This is the central piece of a two-handle kitchen mixer tap. Millimetres; heights from the deck, on the hole's axis.
- Below: an M32 x 1.5 shank, bore 27, from height 1; two hoses with M10 x 1 ends, 13 ferrules and O-ring seats 10.5 wide, 3.5 deep.
- Base ring: M40 x 1.5, top at 12.5.
- Two G1/2 cartridges, left and right, 64° from vertical. Axes cross at height 27; flange faces lie 43.5 from there along the axes. Washer seat 23 deep, outlet windows 11.5 to 17.5 deep, 18 x 2 O-ring under the flange.
- Spout: axis 11 behind, turning in a 20 bore from 45 to 71; M26 x 1 collar, shoulder at 64.
- Hot and cold meet only after the valves.
- 25 bar proof at the inlets, 80 °C, 1,120 N sideways at heights 50 and 67.
- Antique ornament in front. 12,000 a year.

The body needs curved, branching waterways and a decorated skin, so I gravity die cast it in brass CC754S around two sand cores. Foot and neck are turned; ports and valve seats are milled.

The ports stand 13.5 apart, since 13.5 + 13 just fits the 27 shank bore. Each meets its own 10 mm inlet drilling, leaving 4.5 of brass between the two 9 mm port drillings. A 23 mm room around each cartridge collects water from its windows and leads to the mixing chamber. The inlets hold that chamber's floor up, so water reaches the socket from the front, where the 11 setback leaves space.

The 21.5 gland squeezes the cartridge's O-ring by 25% around its 18.5 neck. Lead-ins at 30° protect the rings. The acanthus leaves are sunk deeper where the skin turns away, so they draw from the die.

CAD program (FreeCAD, mm):

```python
"""Body."""

import FreeCAD as App
import Part
from FreeCAD import Vector
import math

BASE_TOP = 12.5
RECESS_DEEP = 2.4
FOOT_THREAD, FOOT_PITCH, FOOT_END, FLANGE_R = 40, 1.5, 1, 23  # M40 x 1.5 in the base ring
FOOT_LIP_D = 35.5  # stands out of the base's underside, round the shank's thread
SHANK_THREAD, SHANK_PITCH, SHANK_DEEP = 32, 1.5, 12  # M32 x 1.5 mounting shank with a bore of 27, for a 35 mm deck hole
ROOF_Z, PORT_X, PORT_THREAD, PORT_DEEP, PORT_TOP = 18, 6.75, 10, 10, 32  # M10 x 1 ports for hoses with ferrules up to 13
PORT_SEAT_D, PORT_SEAT_DEEP, PORT_LEAD = 10.5, 3.5, 0.5  # plain bore for the hose's O-ring, with a lead-in at 30 degrees
YOKE = [(0, 14, 60, -18.5, 23), (12, 16, 59, -17.5, 21), (24, 21, 57.5, -15.5, 16.5), (35, 27.5, 59, -13.9, 13.9), (47, 34.2, 64.7, -13.6, 13.6)]
FORK_Z, FORK_ANGLE, FORK_LENGTH = 27, 64, 43.5
SETBACK, NECK_R, NECK_Z = 11, 15.5, 64  # the spout stands behind the handles
FOOT_BLEND, NECK_BLEND = 11, 2.5
FOOT = [(0, BASE_TOP), (FLANGE_R, BASE_TOP), (FLANGE_R, 13.5), (17, 34, 42), (0, 34)]
NECK = [(0, 28), (6, 28), (NECK_R, 54, -41), (NECK_R, NECK_Z), (0, NECK_Z)]
NECK_THREAD, NECK_TOP, SOCKET_D, SOCKET_Z = 26, 71, 20, 45  # M26 x 1
SOCKET = [(SOCKET_D / 2 + 0.5, NECK_TOP), (SOCKET_D / 2, NECK_TOP - 1.3), (SOCKET_D / 2, SOCKET_Z)]
WALL, CHAMBER = 3.5, [(7.5, 39.5), (9.5, 42), (13, 48), (21, 46), (21, 54)]  # half outline (x, z) of the mixing chamber
LEAVES = [
    [(1.5, 26, 2.4), (4.5, 30.5, 3.6), (10, 34, 3.2), (19, 37, 2.7), (28, 38.7, 2.5), (32.5, 41.5, 2.4)],
    [(9, 32, 1.2), (15, 33, 1.9), (20.5, 33, 1.6)],
    [(14, 35, 1.2), (21, 35.2, 1.9), (26, 35.5, 1.5)],
    [(20, 39.5, 1), (23.5, 41.5, 1.3), (25.5, 44, 1.4)],
    [(1, 34.5, 1.8), (8, 38.7, 2.1), (15, 42, 2.2), (21.5, 44, 1.7)],
    [(1, 36.5, 1.6), (7, 42, 2.2), (14, 46, 2.6), (20, 48, 2.4)],
    [(2, 40, 1.3), (7, 45.5, 2.1), (12, 49.5, 2.8), (15.5, 51, 2.5)],
    [(1, 43, 1.2), (3.6, 47.5, 2.1), (6.5, 51.5, 3)],
]
BOSSES = [(27, 10, 0.7), (47, 3.4, 0.4), (53.5, 6, 0.7)]  # on the middle line: (z, radius, share of it sunk)
G_HALF = 20.955
G_DRILL = 19
G_DEEP = 12
SEAT_DEEP, INLET_D, INLET_DEEP, ROOM_D, ROOM_DEEP = 23, 10, 34, 23, 21.5
GLAND_D, GLAND_DEEP, GLAND_LEAD = 21.5, 2.5, 0.35  # with a lead-in at 30 degrees
RELIEF_W, RELIEF_DEEP = 1.6, 0.75  # thread reliefs, for a pitch of 1

X, Y, Z = Vector(1, 0, 0), Vector(0, 1, 0), Vector(0, 0, 1)


def section(points, plane="XZ", y=0):
    """The closed profile through points, in an upright plane."""

    def at(u, z):
        return Vector(0, y + u, z) if plane == "YZ" else Vector(u, y, z)

    edges = []
    for (u0, z0, *_), (u1, z1, *arc) in zip(points, points[1:] + points[:1]):
        if arc:
            radius = arc[0]
            length = math.hypot(u1 - u0, z1 - z0)
            bulge = math.copysign(abs(radius) - math.sqrt(radius**2 - length**2 / 4), radius) / length
            middle = at((u0 + u1) / 2 - bulge * (z1 - z0), (z0 + z1) / 2 + bulge * (u1 - u0))
            edges.append(Part.Arc(at(u0, z0), middle, at(u1, z1)).toShape())
        else:
            edges.append(Part.makeLine(at(u0, z0), at(u1, z1)))
    return Part.Face(Part.Wire(edges))


def turned(points, plane="XZ", y=0):
    """The profile through points, revolved about the upright axis at y."""
    return section(points, plane, y).revolve(Vector(0, y, 0), Z, 360)


def placed(shape, point, x_axis, z_axis):
    """The shape with its origin at point and its axes turned."""
    shape.Placement = App.Placement(point, App.Rotation(x_axis, z_axis.cross(x_axis), z_axis, "ZXY"))
    return shape


def stud(d, end, shoulder, pitch=1):
    """Profile of a male thread from its chamfered end to a relief at its shoulder."""
    way = 1 if shoulder > end else -1
    root, relief = d / 2 - RELIEF_DEEP * pitch, shoulder - way * RELIEF_W * pitch
    return [(root, end), (d / 2, end + way * RELIEF_DEEP * pitch), (d / 2, relief), (root, relief), (root, shoulder)]


def valve():
    """The valve face on the right arm of the body."""
    fork = App.Placement(Vector(0, 0, FORK_Z), App.Rotation(Y, FORK_ANGLE))
    return fork * App.Placement(Vector(0, 0, FORK_LENGTH), App.Rotation())


def yoke(wall=0):
    """The two arms of the Y as one loft, or the room inside their wall."""
    rings = []
    for x, bottom, top, front, back in [(-row[0], *row[1:]) for row in YOKE[:0:-1]] + YOKE:
        middle = Vector(x, (front + back) / 2, (bottom + top) / 2)
        lowest = Vector(x, middle.y, bottom + wall)
        rearmost = Vector(x, back - wall, middle.z)
        rings.append(Part.Wire(Part.Ellipse(lowest, rearmost, middle).toShape()))
    return Part.makeLoft(rings, True, False, False, 8)


def body_skin():
    """The yoke, blended into the flared foot and the neck behind it."""
    foot_seam = App.BoundBox(-25, -25, 16, 25, 25, 33)
    neck_seam = App.BoundBox(-20, -10, 35, 20, 30, 62)
    solid = yoke().fuse(turned(FOOT, "YZ"))
    solid = solid.makeFillet(FOOT_BLEND, [e for e in solid.Edges if foot_seam.isInside(e.BoundBox)])
    solid = solid.fuse(turned(NECK, y=SETBACK))
    seam = [e for e in solid.Edges if neck_seam.isInside(e.BoundBox)]
    seam = [e for e in seam if not isinstance(e.Curve, Part.Circle)]  # leaves out the neck's own edge
    return solid.makeFillet(NECK_BLEND, seam)


skin = body_skin()


def under_skin(x, z, radius, sunk=0.35):
    """The middle of a round relief on the front: sunk deeper where the skin turns away, so that it draws from the die."""
    inside = Part.makeLine(Vector(x, -50, z), Vector(x, 0, z)).common(skin)
    point = min((v.Point for v in inside.Vertexes), key=lambda p: p.y)
    spot = Part.Vertex(point)
    face = min(skin.Faces, key=lambda f: f.distToShape(spot)[0])
    normal = face.normalAt(*face.Surface.parameter(point))
    return point - normal * (radius * max(sunk, math.sqrt(1 - normal.y**2) - 0.05))


def acanthus_leaf(stations):
    """A rounded leaf that lies partly sunk in the body's front and ends in a curl."""
    spine = [under_skin(x, z, half) for x, z, half in stations]
    rings = []
    for k, (x, z, half) in enumerate(stations):
        along = spine[min(k + 1, len(spine) - 1)] - spine[max(k - 1, 0)]
        across = along.cross(Y).cross(along)
        rings.append(placed(Part.Wire(Part.makeCircle(half)), spine[k], across, along))
    curl = placed(Part.makeSphere(1.12 * half), spine[-1], Y, Vector(along.x, 0, along.z))
    return Part.makeLoft(rings, True, False, False, 8).fuse(curl)


def body_outside():
    """The skin with its acanthus relief."""
    leaves = [acanthus_leaf(stations) for stations in LEAVES]
    leaves += [leaf.mirror(Vector(0, 0, 0), X) for leaf in leaves]
    outside = skin.fuse(leaves)
    for z, radius, sunk in BOSSES:
        middle = under_skin(0.01, z, radius, sunk)
        outside = outside.fuse(placed(Part.makeSphere(radius), middle, Y, Z))
    return outside


def waterways():
    """The cored mixing chamber; the spout's socket hangs into it."""
    outline = section(CHAMBER + [(-x, z) for x, z in CHAMBER[::-1]], y=-30)
    socket_wall = Part.makeCylinder(SOCKET_D / 2 + WALL, NECK_TOP - SOCKET_Z, Vector(0, SETBACK, SOCKET_Z))
    # reaches up into the wall, which trims it
    socket_mouth = Part.makeCylinder(SOCKET_D / 2 + 0.3, 4, Vector(0, SETBACK, SOCKET_Z - 2))
    return yoke(WALL).common(outline.extrude(Vector(0, 60, 0))).fuse(socket_mouth).cut(socket_wall)


def drilled(d, depth):
    """Profile of the end of a 118 degree drill's hole, from z = 0 down."""
    return [(d / 2, -depth), (0, -depth - 0.3 * d)]


def lead_in(d, wide):
    """Profile of the mouth of a bore that an O-ring or a tube enters, at 30 degrees, from z = 0 down."""
    return [(d / 2 + wide, 0), (d / 2, -math.sqrt(3) * wide)]


def body_hollows():
    """All that is cored, bored, drilled and tapped out of the body."""
    port = turned([
        (0, 0),
        *lead_in(PORT_SEAT_D, PORT_LEAD),
        (PORT_SEAT_D / 2, -PORT_SEAT_DEEP),
        (PORT_THREAD / 2, -PORT_SEAT_DEEP),
        (PORT_THREAD / 2, -PORT_DEEP),
        ((PORT_THREAD - 1) / 2, -PORT_DEEP),
        *drilled(PORT_THREAD - 1, PORT_TOP - ROOF_Z),
    ])
    port.Placement = App.Placement(Vector(PORT_X, 0, ROOF_Z), App.Rotation(X, 180))
    # the valve's seat, with a room round the cartridge and the arm's end cut off above it
    seat = turned([
        (0, 20),
        (20, 20),
        (20, 0),
        *lead_in(GLAND_D, GLAND_LEAD),
        (GLAND_D / 2, -GLAND_DEEP),
        (G_HALF / 2, -GLAND_DEEP),
        (G_HALF / 2, -G_DEEP),
        (ROOM_D / 2, -G_DEEP),
        (ROOM_D / 2, -ROOM_DEEP),
        (G_DRILL / 2, -ROOM_DEEP),
        (G_DRILL / 2, -SEAT_DEEP),
        (INLET_D / 2, -SEAT_DEEP),
        *drilled(INLET_D, INLET_DEEP),
    ])
    seat.Placement = valve()
    hollows = (
        waterways()
        .fuse(turned([(0, NECK_TOP), *SOCKET, (0, SOCKET_Z)], y=SETBACK))
        .fuse(Part.makeCylinder(SHANK_THREAD / 2, FOOT_END + SHANK_DEEP))
        .fuse(Part.makeCylinder((SHANK_THREAD - SHANK_PITCH) / 2, ROOF_Z))
    )
    for hollow in (port, seat):
        hollows = hollows.fuse(hollow)
        hollows = hollows.fuse(hollow.rotated(Vector(0, 0, 0), Z, 180))
    return hollows


FOOT_STUD = [(FOOT_LIP_D / 2, FOOT_END), (FOOT_LIP_D / 2, RECESS_DEEP), *stud(FOOT_THREAD, RECESS_DEEP, BASE_TOP, FOOT_PITCH)]


def make_body():
    body = (
        body_outside()
        .fuse(turned([(0, FOOT_END), *FOOT_STUD, (0, BASE_TOP)]))
        .fuse(turned([(0, NECK_TOP), *stud(NECK_THREAD, NECK_TOP, NECK_Z), (0, NECK_Z)], y=SETBACK))
        .cut(body_hollows())
    )
    # removeSplitter would leave cones and tori split at their seams
    unify = Part.ShapeUpgrade.UnifySameDomain(body)
    unify.build()
    return unify.shape()


result = make_body()
Part.show(result)
```
